Three equal servomotors stand on the back of a robot's elbow, on one part that also closes the belt room. The origin is the middle motor's axis; x points right and y up, as seen from the housing.

- Motors at (0, 0), (0, −125) and (112.4, −54.8), square to x and y: pilot 95 mm, 3 high; four M8 on a 115 circle; foot 11 thick; 6 kg each.
- The outer two drive belts to the middle axis. Each must shift 2 mm either way along its line to that axis.
- Their 62.5 mm pulleys must pass through with the motors mounted.
- Nuts for these: steel plates 26 x 18 x 7.9 with full round ends, one M8 each.
- Housing threads M6: (−60.5, −150), (−60.5, −62), (−60.5, 35), (0, 65), (68, 52), (135, 9), (135, −120), (68, −166). Pins 6 mm: (30, 65), (56, −177).
- The opening reaches 48 mm round the axes.
- 1,000 a year.

I mill the plate from 15 mm 6061-T6. It is light behind the elbow, and at this volume a flat part with many accurate pockets needs no casting.

The middle motor never moves, so it gets a round 95 mm seat and four tapped holes. Each belted motor sits in a pilot slot 4 mm longer than it is wide, which guides it along its belt. Inside that, a 76 mm slot lets the 62.5 mm pulley through.

Tapped holes can't follow a sliding motor, so its screws pass through slots into the nut plates. These lie in pockets 8.5 mm deep on the housing side: sunk below the face, and too narrow to turn in. That leaves 6.5 mm under the motor's foot, and an M8 x 25 screw still engages 25 − 11 − 6.5 = 7.5 mm of nut.

The outline covers the belt room and takes in all eight screws. One locating pin has a round hole and the other a short slot, so the plate returns to its place without jamming.

The model, in build123d:

```python
"""Motor plate. The motors' face is z = 0, the housing's is z = 15."""

import math
from collections import namedtuple
from build123d import *

FIT = 0.04
LEAD_IN = 0.6
PITCH = {3: 0.5, 4: 0.7, 5: 0.8, 6: 1, 8: 1.25, 10: 1, 12: 1.75, 14: 1, 16: 2, 20: 1.5}  # M10, M14 and M20 are the fine threads of plugs, gauges and sockets
TAP_DRILL = {3: 2.5, 4: 3.3, 5: 4.2, 6: 5, 8: 6.8, 10: 9, 12: 10.2, 16: 14, 20: 18.5}
CLEARANCE = {3: 3.4, 4: 4.5, 5: 5.5, 6: 6.6, 8: 9, 10: 11, 12: 13.5, 16: 17.5, 20: 22}
DRILL_POINT = 140


def rows_of(names, *rows):
    kind = namedtuple("Sizes", names)
    return [kind(*row) for row in rows]


PIN_SLOT = 2
NOTCH_PILOT = 2
BIG_MOTOR, SHOULDER_MOTOR, ELBOW_MOTOR, WRIST_MOTOR = rows_of(
    "side length cap foot pilot pcd m shaft power_z",
    (180, 268, 50, 16, 180, 215, 12, 32, 200),
    (180, 308, 50, 16, 180, 215, 12, 32, 200),
    (180, 180, 50, 16, 180, 215, 12, 32, 140),
    (108, 168, 24, 11, 95, 115, 8, 22, 100))
MOTOR_PLATE = 15
ARM_BELT, SIDE_MOTOR_ANGLE = 125, -26
WRIST_MOTORS = [(0, -ARM_BELT), (ARM_BELT * math.cos(math.radians(SIDE_MOTOR_ANGLE)), ARM_BELT * math.sin(math.radians(SIDE_MOTOR_ANGLE))), (0, 0)]  # they drive the robot's axes A4 and A5, by belts, and A6, from the middle
PLATE_OUTLINE = [(-74, -193), (90, -193), (90, -136), (176, -136), (176, 26), (90, 26), (90, 82), (-74, 82)]
PLATE_CORNER = 14
PLATE_SCREWS = [(-60.5, -150), (-60.5, -62), (-60.5, 35), (0, 65), (68, 52), (135, 9), (135, -120), (68, -166)]
PLATE_DOWELS = [(30, 65), (56, -177)]
MOTOR_TRAVEL, PULLEY_WAY = 4, 76  # the two belted motors slide in slots, to take their belts and tension them
NUT_PLATE, NUT_POCKET = (26, 18, 7.94), (18.6, 8.5)  # their nuts are plates that bridge the slots


def top(x=0, y=0, z=0):
    return Plane((x, y, z), (1, 0, 0), (0, 0, 1))


def under(x=0, y=0, z=0):
    return Plane((x, y, z), (1, 0, 0), (0, 0, -1))


def polar(r, angle):
    return r * math.cos(math.radians(angle)), r * math.sin(math.radians(angle))


def circle_of(pcd, count, start=0):
    return [polar(pcd / 2, start + 360 * k / count) for k in range(count)]


def flipped(spots):
    """The same pattern, seen from the other side."""
    return [(x, -y) for x, y in spots]


def turned(profile, plane=Plane.XY):
    """A solid of revolution about the plane's normal, from (diameter, height) corners."""
    return Solid.revolve(plane * Face(Wire.make_polygon([(d / 2, 0, z) for d, z in profile])), 360, Axis(plane.origin, plane.z_dir))


def ring(bore, outside, low, high, plane=Plane.XY):
    return turned([(bore, low), (outside, low), (outside, high), (bore, high)], plane)


def egg(first, second, inset=0):
    """Two circles (x, radius) on the x axis and their tangents."""
    (x0, r0), (x1, r1) = sorted((x, r - inset) for x, r in (first, second))
    sin = (r0 - r1) / (x1 - x0)
    cos = math.sqrt(1 - sin * sin)
    a, b, c, d = (x0 + r0 * sin, -r0 * cos), (x1 + r1 * sin, -r1 * cos), (x1 + r1 * sin, r1 * cos), (x0 + r0 * sin, r0 * cos)
    return Face(Wire([Edge.make_line(a, b), Edge.make_three_point_arc(b, (x1 + r1, 0), c), Edge.make_line(c, d), Edge.make_three_point_arc(d, (x0 - r0, 0), a)]))


Cut = namedtuple("Cut", "kind face d depth spots rough thru", defaults=(((0, 0),), 0, False))


def pilot_depth(cut):
    return cut.depth + (3 * PITCH[cut.d] if cut.kind == "tap" else 1)


def pilot_d(cut):
    return TAP_DRILL[cut.d] if cut.kind == "tap" else cut.d - (0.2 if cut.d < 13 else 0.5)


def cutter(cut):
    d, depth = cut.d, cut.depth
    if cut.kind == "window":
        outline = Face(Wire.make_rect(*d))
        return Solid.extrude(outline.fillet_2d(cut.rough, outline.vertices()), (0, 0, -depth))
    if isinstance(d, tuple):
        return Solid.make_box(*d, depth, Plane((-d[0] / 2, -d[1] / 2, 0)))
    if cut.kind in ("face", "spot"):
        return ring(0, d, 0, depth)
    if cut.kind == "seat":
        return turned([(0, 0), (d + 2 * LEAD_IN, 0), (d, -LEAD_IN), (d, -depth), (0, -depth)])
    if cut.kind == "spigot":
        return turned([(d - 2 * LEAD_IN, 0), (cut.rough, 0), (cut.rough, -depth), (d, -depth), (d, -LEAD_IN)])
    if cut.kind == "groove":
        return ring(d - cut.rough, d + cut.rough, -depth, 0)
    if cut.kind == "slot":
        return Solid.extrude(egg((-cut.rough / 2, d / 2), (cut.rough / 2, d / 2)), (0, 0, -depth))
    if cut.kind == "notch":
        return turned([(0, 0), (d, 0), (NOTCH_PILOT, (NOTCH_PILOT - d) / 2), (NOTCH_PILOT, -depth), (0, -depth - 0.6)])
    if cut.kind == "dowel":
        return turned([(0, 0), (d, 0), (d, -depth), (pilot_d(cut), -depth), (0, -depth - 0.3 * pilot_d(cut))])
    if cut.kind in ("drill", "recess") or cut.thru:
        return ring(0, d, -depth, 0)
    core, deep = pilot_d(cut), pilot_depth(cut)
    return turned([(0, 0), (d, 0), (d, -depth), (core, -depth), (core, -deep), (0, -deep - core / 2 / math.tan(math.radians(DRILL_POINT / 2)))])


def places(cut, lift=0, frame=Location()):
    return [frame * cut.face.location * Pos(x, y, lift) for x, y in cut.spots]


def machine(cuts):
    """Takes the listed features off the part that is being built."""
    for cut in cuts.values():
        add([place * cutter(cut) for place in places(cut)], mode=Mode.SUBTRACT)


def pin_slot(face, d, depth, spot, toward=(0, 0), thru=False):
    return Cut("slot", Plane(face.location * Plane(spot, Vector(spot) - toward, (0, 0, 1)).location), d + FIT, depth, rough=PIN_SLOT, thru=thru)


def hole_and_slot(face, d, depth, spots, thru=False):
    """For a pair of dowels: the first centres the piece, the second clocks it."""
    return dict(pin_hole=Cut("ream", face, d, depth, spots[:1], thru=thru), pin_slot=pin_slot(face, d, depth, spots[1], spots[0], thru))


MOTOR_PLATE_CUTS = dict(
    pilot=Cut("seat", under(), WRIST_MOTOR.pilot, MOTOR_PLATE, thru=True),
    motor=Cut("tap", under(), 8, MOTOR_PLATE, circle_of(WRIST_MOTOR.pcd, 4, 45), thru=True),
    screws=Cut("drill", under(), CLEARANCE[6], MOTOR_PLATE, flipped(PLATE_SCREWS)),
    **hole_and_slot(top(z=MOTOR_PLATE), 6, MOTOR_PLATE, PLATE_DOWELS[::-1], thru=True))
for axis, (x, y), heading in zip(("a4", "a5"), WRIST_MOTORS, (-90, SIDE_MOTOR_ANGLE)):
    outer, inner, bolts = Plane((x, y, 0), (x, y, 0), (0, 0, -1)), Plane((x, y, MOTOR_PLATE), (x, y, 0), (0, 0, 1)), circle_of(WRIST_MOTOR.pcd, 4, 45 - heading)
    MOTOR_PLATE_CUTS |= {
        f"{axis}_way": Cut("slot", outer, PULLEY_WAY, MOTOR_PLATE, rough=MOTOR_TRAVEL, thru=True),
        f"{axis}_pilot": Cut("slot", outer, WRIST_MOTOR.pilot + 0.1, 4, rough=MOTOR_TRAVEL),
        f"{axis}_slots": Cut("slot", inner.offset(-NUT_POCKET[1]), CLEARANCE[8], MOTOR_PLATE - NUT_POCKET[1], bolts, MOTOR_TRAVEL, True),
        f"{axis}_nuts": Cut("slot", inner, *NUT_POCKET, bolts, MOTOR_TRAVEL + NUT_PLATE[0] - NUT_PLATE[1])}

with BuildPart() as plate:
    with BuildSketch() as outline:
        Polygon(*PLATE_OUTLINE, align=None)
        fillet(outline.vertices(), PLATE_CORNER)
    extrude(amount=MOTOR_PLATE)
    machine(MOTOR_PLATE_CUTS)

result = plate.part
```
